Two leaf springs press a pair of earth contacts together in a busbar joint, and four ties must hold the springs against each other for good, since nobody can retighten them. At the ties the springs' outer faces are 16.8 mm apart, with 3.2 mm holes through springs and contacts; each spring pushes outward with 560 N in all. The ties stand in two rows 28 mm apart with a 24 mm wide spacer between the rows, and a plastic wall lies 10 mm from the stack's middle plane. Supply 80,000 a year for indoor use.

A tie that must never loosen is best without a thread, so this is a rivet: one head is formed on stainless wire, and the other is spun over once the stack is held down to size. It is shown as set, with 16.8 mm between its heads.

The 3 mm shank passes the 3.2 mm holes and leaves 0.5 mm between each row and the spacer. Four rivets share 560 N, so each carries 140 N, and 140 / 7.1 mm² is 20 MPa.

Both heads are 5.5 mm across, which gives a ring of 15.7 mm² round the hole and 9 MPa on the spring. They are flat and only 1 mm thick. The rivet then ends 9.4 mm from the middle plane, about 0.6 mm short of the plastic wall.

The model, in build123d:

```python
"""Earth rivet."""

from build123d import *

SHEET = 1
EARTH_T = 3
RIVET_D = 3
RIVET_SEAT = 6.4
RIVET_HEAD = (5.5, 1)
EARTH_GRIP = EARTH_T + SHEET


def mirrored(points):
    return [(-u, v) for u, v in reversed(points)] + points


def turned(*outline):
    with BuildPart() as part:
        with BuildSketch(Plane.XZ):
            Polygon(*outline, align=None)
        revolve()
    return part.part


blade_t = EARTH_GRIP

seat, r, k = blade_t / 2 + RIVET_SEAT, RIVET_HEAD[0] / 2, RIVET_HEAD[1]

result = turned(*[(x, z) for z, x in mirrored([(seat, RIVET_D / 2), (seat, r), (seat + k, r), (seat + k, 0)])])
```
